Needed: the output shaft of a worm gear case that lifts a robot's arm. Rated torque 1,350 N m, peak 2,000, slow and to and fro. 25 a year.

Along the axis, from the wheel's middle:
- wheel hub with a hexagon bore 43 mm across flats, -24 to 24;
- taper bearing cones: bore 40 from -43 to -24, bore 50 from 24 to 44;
- a seal for a 60 mm journal, its seat in the lid ending at 55, where the lid ends too;
- the arm's plate lies on the shaft's face at 71, with clearance holes for six M12 screws and holes for two 12 mm dowels on a 100 mm circle, and for a 16 mm centring pin;
- a magnet holder, 18 mm across and 9 long, ends flush with the shaft at -48.5, facing a fixed sensor 1 mm away.

The case is greased; the flange sees rain.

The shaft must turn 2,000 N m from a hexagon into a flange, so I make it in one piece of quenched and tempered 42CrMo4, turned, with the hexagon milled.

The hexagon is 42.85 mm across flats, 0.15 under its hub, and retaining compound fills the gap. Its torsion modulus is about 0.188 × 42.85³ = 14,800 mm³, so the peak gives 135 MPa. Its corners measure 49.5 mm, so the 50 mm bearing passes over them, and the wheel follows over the 40 mm journal. A circlip behind the rear bearing holds the row together.

Past the front bearing the shaft steps up to 60 mm for the seal, then to a flange 130 mm across and 14 thick, 2 mm clear of the lid. Two dowels can carry the peak at 20 kN each. Their seats are reamed through the arm's own plate, which makes the two a matched pair.

The model, in build123d:

```python
"""Shoulder shaft."""

import math
from types import SimpleNamespace as Sizes
from build123d import *

HEX_PLAY = 0.15  # a milled hexagon is so much under its bought hub across the flats, and retaining compound fills the gap
TAPERS = {30204: (20, 47, 15.25, 14, 12), 30205: (25, 52, 16.25, 15, 13), 30207: (35, 72, 18.25, 17, 15), 30210: (50, 90, 21.75, 20, 17), 32005: (25, 47, 15, 15, 11.5),
          32006: (30, 55, 17, 17, 13), 32007: (35, 62, 18, 18, 14), 32008: (40, 68, 19, 19, 14.5)}  # ISO 355: bore, outside, and the widths of the whole, the cone and the cup
LARGE = Sizes(name="Shoulder", module=4, teeth=52, worm_d=42, thread=40, face=32, hub=24, hex=43, radius=123, block=95, side=43, bolt=35, screw=6, stub=19, motor_d=80,
              front=TAPERS[30210], rear=TAPERS[32008], ends=TAPERS[30205], seal=(60, 80, 8), lid=55, out=71, back=57, flange=130, out_r=50, out_screw=12, foot_r=58, foot_screw=10, window=82)
MEDIUM = Sizes(name="Elbow", module=4, teeth=36, worm_d=42, thread=34, face=30, hub=16, hex=34, radius=93, block=76, side=35, bolt=28, screw=5, stub=19, motor_d=70,
               front=TAPERS[32008], rear=TAPERS[32006], ends=TAPERS[30205], seal=(48, 62, 8), lid=44, out=58, back=46, flange=96, out_r=37, out_screw=10, foot_r=42, foot_screw=8, window=62)
SMALL = Sizes(name="Wrist", module=3, teeth=40, worm_d=36, thread=26, face=24, hub=14, hex=30, radius=79, block=66, side=32, bolt=25.5, screw=5, stub=16, motor_d=62,
              front=TAPERS[32007], rear=TAPERS[32005], ends=TAPERS[30204], seal=(42, 55, 8), lid=44, out=58, back=46, flange=78, out_r=31, out_screw=8, foot_r=35, foot_screw=8, window=46)
JAW = Sizes(module=2, teeth=33, worm_d=24, thread=20, face=16)
for size in (LARGE, MEDIUM, SMALL, JAW):
    size.helix = math.degrees(math.asin(size.module / size.worm_d))  # about 5 degrees: the worm holds its load
    size.lead = math.pi * size.module / math.cos(math.radians(size.helix))
    size.pitch_r = size.lead * size.teeth / 2 / math.pi
    size.centres = size.pitch_r + size.worm_d / 2
SENSOR_NOSE = 7.5
SEAT_UNDER = 0.02
MAGNET_GAP, HOLDER_D, HOLDER_L = 1, 18, 9  # brass keeps each sensor's magnet 6 away from the shaft's steel
UP = (0, 0, 1)
DOWN = (0, 0, -1)
HANGING = (Align.CENTER, Align.CENTER, Align.MAX)


def polar(r, angle):
    return r * math.cos(math.radians(angle)), r * math.sin(math.radians(angle))


def circle_of(r, count, z=0, start=0, centre=(0, 0)):
    return [(centre[0] + x, centre[1] + y, z) for x, y in (polar(r, start + 360 * k / count) for k in range(count))]


def frame(origin, z_dir, x_dir=None):
    return Plane(origin=origin, x_dir=x_dir, z_dir=z_dir).location


def outline(*corners, bevel=False):
    """A face through (x, y) corners; a third number rounds the corner, or bevels it."""
    ends = []
    for k, corner in enumerate(corners):
        p, size = Vector(corner[:2]), corner[2] if len(corner) > 2 else 0
        a, b = ((Vector(corners[j % len(corners)][:2]) - p).normalized() for j in (k - 1, k + 1))
        half = math.radians(a.get_angle(b)) / 2
        back = size if bevel else size / math.tan(half)
        middle = p + (a + b).normalized() * (size / math.sin(half) - size) if size else p
        ends.append((p + a * back, middle, p + b * back, size))
    edges = []
    for (start, middle, end, size), following in zip(ends, ends[1:] + ends[:1]):
        if size:
            edges.append(Edge.make_line(start, end) if bevel else Edge.make_three_point_arc(start, middle, end))
        if (following[0] - end).length > 1e-6:
            edges.append(Edge.make_line(end, following[0]))
    face = Face(Wire(edges))
    return face if face.normal_at().Z > 0 else -face


def half_section(*corners):
    """Half of a turned piece as (radius, z); a third number is a chamfer."""
    return Plane.XZ * outline(*corners, bevel=True)


def holes(points, d, depth, way=DOWN):
    """Plain holes from their mouths; at a screw's own diameter they are tapped through."""
    with Locations(*[frame(p, -Vector(way)) for p in points]):
        Cylinder(d / 2, depth, align=HANGING, mode=Mode.SUBTRACT)


CIRCLIPS = {20: (19, 1.2), 25: (23.9, 1.2), 30: (28.6, 1.5), 40: (37.5, 1.75)}  # DIN 471: groove diameter, thickness


def clip_groove(d, z):
    """The corners of a circlip's groove that ends at z, going up the shaft."""
    r, start = CIRCLIPS[d][0] / 2, z - CIRCLIPS[d][1] - 0.1
    return (d / 2, start), (r, start), (r, z), (d / 2, z)


def flange_dowels(size, z=0, centre=(0, 0)):
    """Two dowels, as thick as the screws, carry the joint's torque"""
    return circle_of(size.out_r, 2, z, 90, centre)


def shaft_end(size):
    return SENSOR_NOSE + MAGNET_GAP - size.back


size = LARGE

clip, land, front, cone, end = -size.hub - size.rear[2], size.seal[0] / 2, size.front[0] / 2, size.hub + size.front[3], shaft_end(size)
with BuildPart() as piece:
    revolve(half_section((0, end), (size.rear[0] / 2, end, 0.6), *clip_groove(size.rear[0], clip), (size.rear[0] / 2, 0.5 - size.hub), (front, 0.5 - size.hub), (front, cone), (front + 3, cone), (front + 3, cone + 1.5),
                         (land, cone + 3), (land, size.lid + 2), (size.flange / 2, size.lid + 2, 0.5), (size.flange / 2, size.out, 1), (0, size.out)), axis=Axis.Z)
    with BuildSketch(Plane.XY.offset(-size.hub)):
        Circle(front + 1)
        RegularPolygon((size.hex - HEX_PLAY) / 2, 6, major_radius=False, mode=Mode.SUBTRACT)
    extrude(amount=2 * size.hub, mode=Mode.SUBTRACT)
    holes(circle_of(size.out_r, 6, size.out), size.out_screw, size.out - size.lid - 2)
    holes(flange_dowels(size, size.out), size.out_screw - SEAT_UNDER, size.out - size.lid - 2)
    if size is not SMALL:
        holes([(0, 0, size.out)], 16 - SEAT_UNDER, 13)
    holes([(0, 0, end)], HOLDER_D, HOLDER_L, UP)

result = piece.part
```
